- Job: closes the idler end of a linear table, anchors the belt's tensioning screws and carries two end stops.
- Datum: middle plane and mounting plane, in mm. The plate must not touch the mounting plane.
- Bed end: M5 threads at y ±45, z 7 and 23; 4 mm dowels at y ±35, z 15, standing out 5.
- Tensioner: two M4 screws at y ±35.5, z 33, pulling up to 400 N each. No screw head may stand out of the end face.
- Stops: two posts with M4 studs, 5.4 long, at y ±22.5, z 57.5. Together they push the plate away from the bed with 3.2 kN in the hardest stop they are meant for.
- Covers rest at z 65.5, with M3 screws at y ±27.5 and ±54, 5 out from the bed's end. The middle cover has edges turned down 4 at y 32 to 34.5, both sides. The side covers' inner faces are at y ±58.5, with a 1.5 inner bend radius, and their lower edges at z 18.5.
- Indoors, dry. 300 a year.

The stops settle the thickness. They push at z 57.5 and the upper screws hold at z 23, so the plate bends with 3,200 × 34.5 = 110 N m. At that row 98 mm of width is left beside the counterbores. With 10 mm of thickness that gives 68 MPa, which 6061-T6 carries easily. Ten millimetres also hold the M3 threads in the top edge and sink the M5 and M4 heads.

It is milled from plate. One dowel sits in a round hole and the other in a slot 1 mm longer, so the second only sets the angle and the spacing need not be exact.

Two grooves 5 mm deep in the top edge take the middle cover's turned-down edges. The upper corners are chamfered 1.5 mm to clear the side covers' bends. The lower edge stays 0.5 mm above the mounting plane.

The part in FreeCAD (millimetres):

```python
"""End plate."""

import math
import FreeCAD as App
import Part
from FreeCAD import Vector

SIDES = (-1, 1)
PITCH = {2: 0.4, 3: 0.5, 4: 0.7, 5: 0.8}  # ISO metric coarse threads
TAP_DRILL = {3: 2.5, 4: 3.3, 5: 4.2}
CLEAR = {3: 3.4, 4: 4.5, 5: 5.5}
COUNTERBORE = {3: (6.5, 3.4), 4: (8, 4.4), 5: (9.5, 5.4)}  # across and deep, for ISO 4762 heads
RUN_OUT = 2  # pitches drilled past a blind thread
DRILL_POINT = 140
SHEET, BEND_R = 1.5, 1.5
WIDTH = 120
BODY_Y = WIDTH / 2 - SHEET  # the faces that the side covers lie on
END_H, END_Z0 = 65, 0.5  # the end pieces stand clear of the mounting plane
END_Z1 = END_Z0 + END_H
SHAFT_Z = END_Z0 + END_H / 2
PLATE_T = 10
FOOT_Z = 18
END_SCREWS = [(s * 45, z) for s in SIDES for z in (7, 23)]  # y and z of the four M5 at each end
DOWEL_D, DOWEL_L, DOWEL_IN_BED, DOWEL_ROOM = 4, 12, 7, 1  # ISO 2338
DOWEL_SLIP_D = DOWEL_D + 0.02
DOWEL_PILOT, DOWEL_LEAD = 3.8, 0.3
DOWEL_SEAT = DOWEL_L - DOWEL_IN_BED + DOWEL_ROOM  # deep, in the end pieces
DOWEL_SLOT_RUN = 1  # the far dowel only clocks its end piece
DOWELS = [(s * 35, 15) for s in SIDES]
STRIP_W = 13
LOAD_HOLES = (108, 85)
STRIP_Y = LOAD_HOLES[1] / 2
COVER_L, COVER_GAP = 835, 1.5  # the slide's two strips run between the covers, with this gap on each side
BRIDGE_Y = STRIP_Y - STRIP_W / 2 - COVER_GAP
HEM_W = 2.5
GROOVE_Y, GROOVE_D = (BRIDGE_Y - HEM_W - 0.5, BRIDGE_Y + 0.5), 5  # takes the turned-down edges of the bridge, which is the middle cover
TOP_SCREW_XS, BRIDGE_SCREW_Y, LIP_SCREW_Y, TOP_SCREW_DEEP = (5, COVER_L - 5), 27.5, 54, 9.5
DRAW_Y = 35.5
BUFFERS = [(s * 22.5, 57.5) for s in SIDES]  # y and z at each end
POST_DEEP = 6.5
UP = Vector(0, 0, 1)
FAR = Vector(0, 1, 0)
BACK = Vector(-1, 0, 0)
AHEAD = Vector(1, 0, 0)


def facing(point, out):
    """A place whose z axis points along out."""
    return App.Placement(Vector(*point), App.Rotation(UP, out))


def polygon_face(points):
    return Part.Face(Part.makePolygon(points + points[:1]))


def turned(outline):
    """A solid of revolution about z, from (radius, z) points."""
    profile = polygon_face([Vector(r, 0, z) for r, z in outline])
    return profile.revolve(Vector(0, 0, 0), UP, 360)


def point_of(d):
    return d / 2 / math.tan(math.radians(DRILL_POINT / 2))


def drill_depth(size, deep):
    return deep + RUN_OUT * PITCH[size]


def tapped_hole(size, deep):
    core, floor = TAP_DRILL[size], drill_depth(size, deep)
    return turned([(0, 0), (size / 2, 0), (size / 2, -deep), (core / 2, -deep), (core / 2, -floor), (0, -floor - point_of(core))])


def counterbored_hole(size, deep):
    across, sunk = COUNTERBORE[size]
    return turned([(0, 0), (across / 2, 0), (across / 2, -sunk), (CLEAR[size] / 2, -sunk), (CLEAR[size] / 2, -deep), (0, -deep)])


def dowel_hole(d, deep, below=DOWEL_ROOM):
    """Reamed, with a lead-in and the pilot drill's end below."""
    pilot, floor = DOWEL_PILOT, deep + below
    return turned([
        (0, 0), (d / 2 + DOWEL_LEAD, 0), (d / 2, -DOWEL_LEAD), (d / 2, -deep),
        (pilot / 2, -deep), (pilot / 2, -floor), (0, -floor - point_of(pilot)),
    ])


def dowel_slot():
    """Long along its own x, with a lead-in."""
    r, end = DOWEL_SLIP_D / 2, DOWEL_SLOT_RUN / 2
    flank = [(r + DOWEL_LEAD, 0), (r, -DOWEL_LEAD), (r, -DOWEL_SEAT)]
    section = flank + [(-y, z) for y, z in reversed(flank)]
    middle = polygon_face([Vector(-end, y, z) for y, z in section]).extrude(Vector(DOWEL_SLOT_RUN, 0, 0))
    half = [(0, 0)] + flank + [(0, -DOWEL_SEAT)]
    round_ends = []
    for s in SIDES:
        profile = polygon_face([Vector(s * end, -s * y, z) for y, z in half])
        round_ends.append(profile.revolve(Vector(s * end, 0, 0), UP, 180))
    return middle.multiFuse(round_ends).removeSplitter()


def dowel_seats(body, x, out):
    """A hole for the near dowel and a slot for the far one, in the face at x."""
    body = sink(body, dowel_hole(DOWEL_SLIP_D, DOWEL_SEAT), out, [(x, *DOWELS[0])])
    place = App.Placement(Vector(x, *DOWELS[1]), App.Rotation(FAR, out.cross(FAR), out))
    return body.cut(dowel_slot().transformed(place.toMatrix()))


def sink(body, hole, out, points):
    """Cuts a hole at each point, in a face that looks along out."""
    for point in points:
        body = body.cut(hole.transformed(facing(point, out).toMatrix()))
    return body


side = [
    (WIDTH / 2, END_Z0),
    (WIDTH / 2, FOOT_Z),
    (BODY_Y, FOOT_Z),
    (BODY_Y, END_Z1 - BEND_R),  # clears the side covers' bends
    (BODY_Y - BEND_R, END_Z1),
    (GROOVE_Y[1], END_Z1),
    (GROOVE_Y[1], END_Z1 - GROOVE_D),
    (GROOVE_Y[0], END_Z1 - GROOVE_D),
    (GROOVE_Y[0], END_Z1),
]
outline = side + [(-y, z) for y, z in reversed(side)]
plate = polygon_face([Vector(0, y, z) for y, z in outline]).extrude(Vector(PLATE_T, 0, 0))

plate = sink(plate, counterbored_hole(5, PLATE_T), BACK, [(0, y, z) for y, z in END_SCREWS])
plate = sink(plate, counterbored_hole(4, PLATE_T), BACK, [(0, s * DRAW_Y, SHAFT_Z) for s in SIDES])
plate = dowel_seats(plate, PLATE_T, AHEAD)
plate = sink(plate, tapped_hole(4, POST_DEEP), AHEAD, [(PLATE_T, y, z) for y, z in BUFFERS])
plate = sink(plate, tapped_hole(3, TOP_SCREW_DEEP), UP, [(TOP_SCREW_XS[0], s * y, END_Z1) for s in SIDES for y in (BRIDGE_SCREW_Y, LIP_SCREW_Y)])

result = plate.removeSplitter()
Part.show(result)
```
